Please design the front length of a servo motor's rotor shaft, 3,000 a year. The whole shaft is over 400 mm long and our lathe takes 300, so a tail length joins it for good at station 180. Stations run rearward from the motor's mounting face.

The tail's end has a 24 mm socket 13 mm deep and a 5 mm bevel from 42 mm diameter. Ahead of station 0, the customer clamps a hub on 79 mm of plain 35 mm shaft (+0.01/0). A rubber lip seal for 35 mm runs between 7 and 14. A bearing of 40 mm bore sits from 28 to 46. It passes over the output end and must be held both ways. A balance ring of 45.96 mm bore fills 55 to 63, and the rotor core, 46 mm bore, starts at 63 and bridges the joint. Both come on from the tail.

Loads are 1,500 N across at station -39.5, 500 N along the axis and 87 N m, at 2,000 rpm.

The diameters climb from the output end: 35, 40, then a 52 mm collar. The bearing slides over the shaft and stops against the collar at station 46, and a circlip groove at its front face holds it the other way. The collar's rear face at 55 locates the balance ring.

Stress is low. In the 34.4 mm grinding relief at station 15, 1,500 N x 54.5 mm gives 20 MPa in bending and 87 N m gives 11 MPa in shear, 28 MPa together. C45 is chosen because it hardens: the seal's track is induction hardened to 52 HRC.

The core's seat is 46.05 mm, a 0.05 mm shrink fit that needs no key. Toward the joint the shaft drops to 42 mm, which keeps the weld bead out of the core's bore. A 23.96 mm tenon, 12 mm long, centres the tail, and a 5 mm bevel forms half of the weld's V. C45 can crack beside a cold weld, so the joint is preheated to 250 C and cools slowly.

The piece is turned from bar at 271 mm long. The seats are ground after welding, between the finished shaft's outer centres, and 2 mm reliefs let the wheel run out.

The part in CadQuery (millimetres):

```python
"""Drive shaft."""

import math
import cadquery as cq

LEAD = 0.5  # lead-in chamfer of the tenon; the bearing's seat has twice as much
FAR = 130  # a radius beyond every turned piece
SHAFT_D, SHAFT_OUT, SHAFT_EDGE = 35, 79, 1.5
STACK_AT = 59
PLATE_T = 4
CORE_AT = STACK_AT + PLATE_T
FRONT_BEARING = (40, 80, 18)  # 6208, the fixed bearing, which passes clear over the shaft end and the seal's track
SEAT_FIT = 0.01
FRONT_BEARING_AT = 28  # the bearing's front face
FRONT_SHOULDER_AT = FRONT_BEARING_AT + FRONT_BEARING[2]
YOKE_BORE = 46
SHRINK = 0.05
RING_T = 8
JOURNAL_AT = 15
COLLAR_D = 52
RELIEF_W, RELIEF_DEPTH = 2, 0.3  # run-out for the grinding wheel
CENTRE_D = 7  # mouth of the 60 degree centre holes
WELD_AT, WELD_BEVEL = 180, 5  # the lathe takes 300, so the through shaft is welded from two lengths, then ground as one between centres
WAIST_D, WAIST_L = 42, 60  # keeps the bead clear of the core
TENON_D, TENON_L, TENON_PLAY = 24, 12, 0.04  # centres the two lengths for welding
CLIP_GROOVE_D = 37.5
CLIP_GROOVE_W = 1.85


def tan(degrees):
    return math.tan(math.radians(degrees))


def half_section(points):
    """The (r, z) outline of a round piece."""
    return cq.Workplane("XZ").polyline(points).close()


SEAT_R = (YOKE_BORE + SHRINK) / 2
FRONT_JOURNAL_R = (FRONT_BEARING[0] + SEAT_FIT) / 2
FRONT_RING_AT = CORE_AT - RING_T
WAIST_FROM = WELD_AT - WAIST_L / 2
WELD_ROOT_R = WAIST_D / 2 - WELD_BEVEL
TENON_R = (TENON_D - TENON_PLAY) / 2
TENON_END_AT = WELD_AT + TENON_L
CENTRE_DEPTH = CENTRE_D / 2 / tan(30)
DRIVE_FRONT = [(SHAFT_D / 2 - SHAFT_EDGE, -SHAFT_OUT), (SHAFT_D / 2, SHAFT_EDGE - SHAFT_OUT), (SHAFT_D / 2, JOURNAL_AT), (FRONT_JOURNAL_R - 2 * LEAD, JOURNAL_AT),
               (FRONT_JOURNAL_R, JOURNAL_AT + 2 * LEAD), (FRONT_JOURNAL_R, FRONT_SHOULDER_AT), (COLLAR_D / 2, FRONT_SHOULDER_AT)]
DRIVE_BACK = [(TENON_R - LEAD, TENON_END_AT), (TENON_R, TENON_END_AT - LEAD), (TENON_R, WELD_AT), (WELD_ROOT_R, WELD_AT), (WAIST_D / 2, WELD_AT - WELD_BEVEL),
              (WAIST_D / 2, WAIST_FROM), (SEAT_R, WAIST_FROM - WELD_BEVEL), (SEAT_R, FRONT_RING_AT), (COLLAR_D / 2, FRONT_RING_AT)]
DRIVE_GROOVES = [(SHAFT_D - 2 * RELIEF_DEPTH, JOURNAL_AT - RELIEF_W, RELIEF_W), (CLIP_GROOVE_D, FRONT_BEARING_AT - CLIP_GROOVE_W, CLIP_GROOVE_W),
                 (FRONT_BEARING[0] - 2 * RELIEF_DEPTH, FRONT_SHOULDER_AT - RELIEF_W, RELIEF_W), (YOKE_BORE - 2 * RELIEF_DEPTH, FRONT_RING_AT, RELIEF_W)]


def centre_hole(station, way):
    """From the axis to the mouth, in an end face."""
    return [(0, station + way * CENTRE_DEPTH), (CENTRE_D / 2, station)]


outline = [*centre_hole(-SHAFT_OUT, 1), *DRIVE_FRONT, *DRIVE_BACK[::-1], *centre_hole(TENON_END_AT, -1)[::-1]]

part = half_section(outline).revolve(360, (0, 0, 0), (0, 1, 0))
for diameter, station, width in DRIVE_GROOVES:
    groove = half_section([(diameter / 2, station), (FAR, station), (FAR, station + width), (diameter / 2, station + width)])
    part = part.cut(groove.revolve(360, (0, 0, 0), (0, 1, 0)))

result = part
```
